- Accessories such as a control receiver clip to the side of a camera gimbal's base. This part is what they clip to.
- The clip fits a NATO rail: 21.2 mm wide, gripped behind bevelled edges.
- Seat: a flat ear 16 mm wide and 30 high. A joint between two housings crosses it, so its two M3 threads, 8 mm above and below the middle, lie in different housings.
- Nothing may stand proud of the rail's front, or the clip won't slide on.
- Load: 27 g of receiver and antenna at 6 g, so 1.6 N, besides the clip's grip and many changes.
- 80 a year, one for each side.

The clip decides the section: 21.2 mm wide, 3.7 mm thick, with 1.6 mm bevels at the back that narrow it to 18 mm. The ear behind is only 16 mm wide, so the clip's jaws find room under the bevels.

The load is small but clips wear the edges, so it is milled from 6061 and anodised. Outline and bevels are cut from below, the rest from above.

It is 30 mm long, like the ear, with its corners cut off at 45 degrees to lead the clip on. Two countersunk M3 holes, 16 mm apart, keep the heads flush. One screw goes into each housing, so the rail also ties the two together.

A 1 mm deep pocket in the middle holds six 1.8 mm contact holes, which stay empty.

The model, in CadQuery:

```python
"""Port rail, lying on its back. The origin is the middle of the ear's face; y points up the ear, z out from it."""

import cadquery as cq

CLEAR = {2: 2.2, 2.5: 2.7, 3: 3.2, 4: 4.3}
SINK = {d: 2.24 * d for d in CLEAR}  # ISO 10642 heads
PORT_THICK = 3.7
PORT_SCREWS = (8, -8)


def mirrored(half):
    return [*half, *((-x, y) for x, y in reversed(half))]


PORT_HALF, PORT_BEVEL = 10.6, 1.6  # NATO accessory rail, 21.2 wide

outline = mirrored([(5, -15), (12, -8), (12, 8), (5, 15)])
ends = cq.Workplane("XY").placeSketch(
    cq.Sketch().polygon([*outline, outline[0]]).vertices().fillet(2)
).extrude(PORT_THICK)

pocket = (
    cq.Workplane("XY", origin=(0, 0, PORT_THICK - 1))
    .rect(14, 8)
    .extrude(1)
    .edges("|Z")
    .fillet(2)
)

rail = (
    cq.Workplane("XZ")
    .polyline(mirrored([(PORT_HALF - PORT_BEVEL, 0), (PORT_HALF, PORT_BEVEL), (PORT_HALF, PORT_THICK)]))
    .close()
    .extrude(15, both=True)
    .intersect(ends)
    .cut(pocket)
)

rail = (
    rail.faces(">Z")
    .workplane(origin=(0, 0, PORT_THICK))
    .pushPoints([(0, y) for y in PORT_SCREWS])
    .cskHole(CLEAR[3], SINK[3], 90)
)

rail = (
    rail.faces(">Z")
    .workplane(origin=(0, 0, PORT_THICK))
    .rarray(4, 3.6, 3, 2)
    .hole(1.8)  # the contact holes stay empty
)

result = rail
```
